A small sun tracker's conical base is closed underneath by this part, which also carries the controller board. Heights are from the table, angles about the base's axis. The base's opening is 73 mm wide at the table and 71.7 mm at 2.8 mm up, where three columns end with M3 threads at radius 31 mm (90°, 210°, 330°). Three bosses, 9.6 mm across and leaning 15° outward, come down to the table at 0°, 120° and 240°; their centres are at radius 33.2 mm near the bottom.

The board's underside is at 5.6 mm, held by M2 screws at radius 23.2 mm (108°, 228°, 348°). A servo hangs on the axis with its bottom at 3.5 mm. Nothing may touch the table, some air should get in, and no opening may admit a finger. It is for dry rooms, carries only the board and its plugs, and comes off for service. Yearly need: 200.

The servo's bottom at 3.5 mm and the columns at 2.8 mm leave room for a 2.4 mm plate whose underside is 0.4 mm clear of the table. That thickness sinks an M3 countersunk head, 1.86 mm high, so no screw touches the table.

It is a PETG print, made flat with the standoffs up, so nothing needs support. The disc is 71 mm across, with three round bites that clear the leaning bosses by about 0.6 mm.

Three 6 mm standoffs rise 2.8 mm from the plate to the board. Their insert holes are 4.2 mm deep, so they run on into the plate and still leave 1 mm of floor. Five slots of 24 x 2 mm keep fingers out, but on a flat table the base's rim, as yet unbroken, lets little air reach them. So the base's designer is asked for three notches in the rim, 10 mm wide and 5 mm high, at 60°, 180° and 300°, clear of the columns and the bosses. The plate's top is 2.8 mm above the table, so each notch leaves 2.2 mm open over it: air gets in there, and a finger doesn't. With the board fixed to it, the cover comes down as one tray and brings the plugs within reach.

The model, in build123d:

```python
"""Bottom cover. z = 0 is its underside, 0.4 mm above the table."""

import math
from build123d import *

PLAY = 0.2  # the bites' radius has four times this round the bosses
LEAD_IN = 0.4
INSERTS = {"M2": (2, 3), "M2.5": (2.5, 4), "M3": (3, 4)}  # thread, length; the hole is 1 larger than the thread
CLEAR = {2: 2.4, 2.5: 2.8, 3: 3.4}
SUNK_HEADS = {2: (4.48, 1.24, 1.3), 3: (6.72, 1.86, 2)}  # ISO 10642: head, its height, key
FOOT_D = 77
TOP_D = 60
CONE_H = 38
CONE_LEAN = math.degrees(math.atan((FOOT_D - TOP_D) / 2 / CONE_H))
POCKET_D = 6.4
POCKET_Z = 11
POCKET_LEAN = 15
POCKET_WALL = 1.6
COVER_Z = 0.4
COVER_T = 2.4
COVER_D = 71
COVER_SCREW_R = 31
COVER_SCREW_ANGLE = 90
VENT_L, VENT_W, VENT_PITCH, VENTS = 24, 2, 5, 5
WAY_ANGLE = 108
CORE_TURN = WAY_ANGLE - 90  # the board and its screws are turned by this much
BOARD_Z = 5.6
BOARD_SCREW_R = 23.2
BOARD_SCREW_ANGLE = 90
STANDOFF_D = 6
LOW = (Align.CENTER, Align.CENTER, Align.MIN)


def insert_r(size):
    return (INSERTS[size][0] + 1) / 2


def cone_r(z):
    return FOOT_D / 2 - z * math.tan(math.radians(CONE_LEAN))


with BuildPart() as cover:
    with BuildSketch() as plate:
        Circle(COVER_D / 2)
        with PolarLocations(cone_r(POCKET_Z) - (POCKET_Z - COVER_Z) * math.tan(math.radians(POCKET_LEAN)), 3):
            Circle(POCKET_D / 2 + POCKET_WALL + 4 * PLAY, mode=Mode.SUBTRACT)
        fillet([v for v in plate.vertices() if abs(math.hypot(v.X, v.Y) - COVER_D / 2) < 0.01], 1)
    extrude(amount=COVER_T)
    chamfer(cover.faces().sort_by(Axis.Z)[0].edges() + cover.faces().sort_by(Axis.Z)[-1].edges(), LEAD_IN)
    with BuildSketch():
        with GridLocations(0, VENT_PITCH, 1, VENTS):
            SlotOverall(VENT_L, VENT_W)
    extrude(amount=COVER_T, mode=Mode.SUBTRACT)
    with PolarLocations(BOARD_SCREW_R, 3, BOARD_SCREW_ANGLE + CORE_TURN):
        Cylinder(STANDOFF_D / 2, BOARD_Z - COVER_Z, align=LOW)
    with Locations((0, 0, BOARD_Z - COVER_Z)), PolarLocations(BOARD_SCREW_R, 3, BOARD_SCREW_ANGLE + CORE_TURN):
        Hole(insert_r("M2"), INSERTS["M2"][1] + 1.2)
    with PolarLocations(COVER_SCREW_R, 3, COVER_SCREW_ANGLE), Locations(Plane.XY.reverse()):
        CounterSinkHole(CLEAR[3] / 2, SUNK_HEADS[3][0] / 2, counter_sink_angle=90)

result = cover.part
```
